- Ties a server lifter's carriage to its hoisting chain, which is a closed loop with no special links.
- Chain: 06B-1, pitch 9.525 mm, rollers 6.35 mm, 5.72 mm between inner plates. It runs vertically.
- Datum: front face of the carriage's 12 mm thick front plate. The chain's centreline is 25.1 mm behind it.
- Two fixed pins behind the chain keep it from backing away by more than 0.5 mm. Their front sides are 29.7 mm behind the datum.
- The part must go in from the front, once the chain is in place, and end no further forward than the datum, as another plate is bolted over it.
- Pull: 1.59 kN along the chain.
- Dry indoor use; 500 a year.

An ordinary chain can be gripped by its rollers, as a sprocket does it. So I cut a straight rack: 5 mm S355 plate, which slips between the 5.72 mm inner plates, with five teeth at the chain's pitch.

The gaps are 6.6 mm wide with round ends, for 6.35 mm rollers. That leaves teeth 2.9 mm wide. Shared by five, the pull shears them at about 22 MPa. If one tooth took it all, it would see 109 MPa, which S355 still bears. The tips end 3.5 mm past the chain's centreline, about 1 mm short of the fixed pins.

Two 5 mm cross pins, 30 mm apart, hold the comb in the front plate. With the chain 19 mm behind them, each carries about 1.3 kN, or 52 MPa of pressure in its hole.

The blank is laser cut, drilled and zinc plated.

The part in CadQuery (millimetres):

```python
"""Chain comb. Its teeth stand between the chain's rollers, and two pins behind keep the chain on them.

The origin lies 17 mm behind the datum, half way up the comb; y points back and z up along the chain.
"""

import math
import cadquery as cq

PITCH = 9.525
CHAIN_ROLLER = 6.35
IDLER_TEETH = 17
IDLER_R = PITCH / 2 / math.sin(math.pi / IDLER_TEETH)
IDLER_Y = 34
CHAIN_Y = IDLER_Y - IDLER_R
SLIDE_T = 12
SLIDE_GAP = 5
WEB_T = 5
COMB_TEETH = 5
KEEPER_D = 5
COMB_L = COMB_TEETH * PITCH
COMB_PIN_PITCH = 30
FACE_Y = -SLIDE_GAP - SLIDE_T

pin_holes = (
    cq.Workplane("YZ", origin=(0, FACE_Y + SLIDE_T / 2, 0))
    .rarray(1, COMB_PIN_PITCH, 1, 2)
    .circle(KEEPER_D / 2)
    .extrude(WEB_T, both=True)
)

roller_gaps = (
    cq.Workplane("YZ", origin=(0, CHAIN_Y + 5, 0))
    .rarray(1, PITCH, 1, COMB_TEETH + 1)
    .slot2D(10 + CHAIN_ROLLER + 0.25, CHAIN_ROLLER + 0.25)
    .extrude(WEB_T, both=True)
)

comb = (
    cq.Workplane("YZ", origin=(0, FACE_Y, 0))
    .box(CHAIN_Y + 3.5 - FACE_Y, COMB_L, WEB_T, centered=(False, True, True))
    .cut(pin_holes)
    .cut(roller_gaps)
)

result = comb
```
